Each wheel of a 37 kg loaded rover runs on a stub axle. This part holds the axle's two bearings and passes the wheel's loads to the body's side.

Measured along the axle from the wall's outer face, outwards positive, in mm:

- The wall is 2 thick with a 4 thick plate flat behind it, so the inner face is at -6. Both may be cut and can take threads.
- Bearings: two sealed 6001, 12 x 28 x 8.
- The axle's collar bears on the outboard inner ring at +37, and its retaining ring sits behind the inboard one at -6.2.
- The wheel's middle plane is at +65. The wheel is hollow on this side, 90 across.
- Worst load: 181 N up and 145 N sideways where the tyre meets the ground, 110 below the axle; a chain pulls with 550 N at -20.
- Dust and damp grass.
- 800 a year.

The sideways load at the ground wants to tip the axle, so the bearings go as far apart as the axle allows: one flush with each end of a 43 mm long housing, 35 mm between centres. The inboard one, next to the chain, carries the most: (145 x 110 + 181 x 32) / 35 = 620 N from the wheel and 550 x 53 / 35 = 830 N from the chain. Even in line these make 1,450 N, against a static rating of about 2.4 kN.

It is turned from 6061 bar and anodised. A 34 mm spigot passes through wall and plate and centres the housing. A flange of 58 x 6 mm lies on the wall and spreads the tipping load over four M4 screws at the corners of a 34 mm square. Their heads clear the 36 mm barrel by about 2.5 mm.

The seats are 27.99 mm, a light press for the outer rings. Between them the bore narrows to 24 mm, which gives each ring a shoulder. The barrel and outboard seat are turned first; a collet on the barrel then keeps the inboard seat in line.

The part in CadQuery (millimetres):

```python
"""Bearing housing."""

import cadquery as cq

SHEET = 2
BOLT_CLEAR = 4.5
LEAD_IN = 0.5
PRESS = 0.01
HOUSING_D, HOUSING_L, HOUSING_FLANGE_D, HOUSING_FLANGE_T, HOUSING_BORE = 36, 37, 58, 6, 24
SPIGOT_D, HOUSING_BOLTS = 34, [(u, v) for u in (-17, 17) for v in (-17, 17)]
AXLE_BEARING = (12, 17.1, 28, 8)
DRIVE_T = 4
SPIGOT_L = SHEET + DRIVE_T


def half_section(points):
    """Half the section of a round piece, as (radius, z)."""
    return cq.Workplane("XZ").polyline(points).close()


seat, width = (AXLE_BEARING[2] - PRESS) / 2, AXLE_BEARING[3]
housing = (
    half_section([(seat, -SPIGOT_L), (SPIGOT_D / 2, -SPIGOT_L), (SPIGOT_D / 2, 0), (HOUSING_FLANGE_D / 2, 0), (HOUSING_FLANGE_D / 2, HOUSING_FLANGE_T),
                  (HOUSING_D / 2, HOUSING_FLANGE_T), (HOUSING_D / 2, HOUSING_L), (seat, HOUSING_L), (seat, HOUSING_L - width),
                  (HOUSING_BORE / 2, HOUSING_L - width), (HOUSING_BORE / 2, width - SPIGOT_L), (seat, width - SPIGOT_L)])
    .revolve(360, (0, 0, 0), (0, 1, 0))
    .faces("<Z or >Z").edges().chamfer(LEAD_IN)
)
bolts = cq.Workplane("XY").pushPoints(HOUSING_BOLTS).circle(BOLT_CLEAR / 2).extrude(HOUSING_FLANGE_T)

result = housing.cut(bolts)
```
